On a robot's shoulder shaft a sleeve sits between two taper roller bearings and gives two seals their running surface. Measure z outward from the first bearing's inner ring, 50 mm bore, at z = 0. The shaft is 50 mm thick up to z = 6 and 35 mm beyond. The second bearing's inner ring, 35 mm bore, starts at z = 17. A lock nut behind it sets both bearings, and its thrust must pass through the sleeve and not into the shaft's step. A fixed 60 × 80 × 8 seal lies from z = 0 to 8. A 45 × 55 × 4 seal lies from 12 to 16, in a crank hub whose face is at z = 12. Relative speeds stay under 240°/s, in powder. 60 a year.

The sleeve is a stepped ring 17 mm long. Its body is 60 mm across for the first seal and its nose 45 mm for the second. The step between them lies at z = 10, so the body covers the fixed seal by 2 mm and clears the turning hub by 2 mm.

Inside, a 50.04 mm bore slides on the thick part of the shaft. It ends at z = 6.5, half a millimetre past the shaft's step. That gap sends the nut's thrust into the bearing; without it the bearings could not be set. A web 3.5 mm thick carries the thrust from nose to body.

C45 is turned from tube. Both tracks are induction hardened to 55 HRC, because powder caught under a lip would soon groove soft steel, and then ground, because a turned surface would soon wear the lips. The edges are chamfered to let the seals slide on.

The model, in build123d:

```python
"""Near sleeve."""

from build123d import *

NEAR_BOSS_Y = -39
CUP_SEAT = 6
TAPER_BORE = 50
TAPER_T = 20
SEAL_BORE = 60
JOURNAL_D = 35
CRANK_BEARING_OD = 55
CRANK_SEAL = (45, CRANK_BEARING_OD, 4)
SEAL_ROOM = 5
FIT = 0.02  # added to the bore's radius, so that it slides on the shaft


def half_section(*points):
    """Half the section of a turned piece, from (radius, z) corners; a third number chamfers that corner."""
    outline = []
    for before, corner, after in zip(points[-1:] + points[:-1], points, points[1:] + points[:1]):
        here = Vector(corner[:2])
        outline += [here + (Vector(other[:2]) - here).normalized() * corner[2] for other in (before, after)] if len(corner) > 2 else [here]
    with BuildSketch(Plane.XZ) as section:
        with BuildLine():
            Polyline(outline, close=True)
        make_face()
    return section.sketch


NEAR_CUP_Y = NEAR_BOSS_Y - CUP_SEAT
CRANK_HUB_Y = (-77, -165)  # its far and its near face
CRANK_CONES_Y = (CRANK_HUB_Y[0] - SEAL_ROOM, CRANK_HUB_Y[1] + SEAL_ROOM)

start, nose = NEAR_CUP_Y - TAPER_T, CRANK_SEAL[0] / 2
length, body, recess = start - CRANK_CONES_Y[0], start - CRANK_HUB_Y[0] - 2, start - CRANK_HUB_Y[0] - 5.5
with BuildPart() as sleeve:
    revolve(half_section((TAPER_BORE / 2 + FIT, 0, 0.5), (SEAL_BORE / 2, 0, 1), (SEAL_BORE / 2, body, 1), (nose, body), (nose, length, 0.8), (JOURNAL_D / 2 + 0.1, length), (JOURNAL_D / 2 + 0.1, recess),
                         (TAPER_BORE / 2 + FIT, recess)), Axis.Z)

result = sleeve.part
```
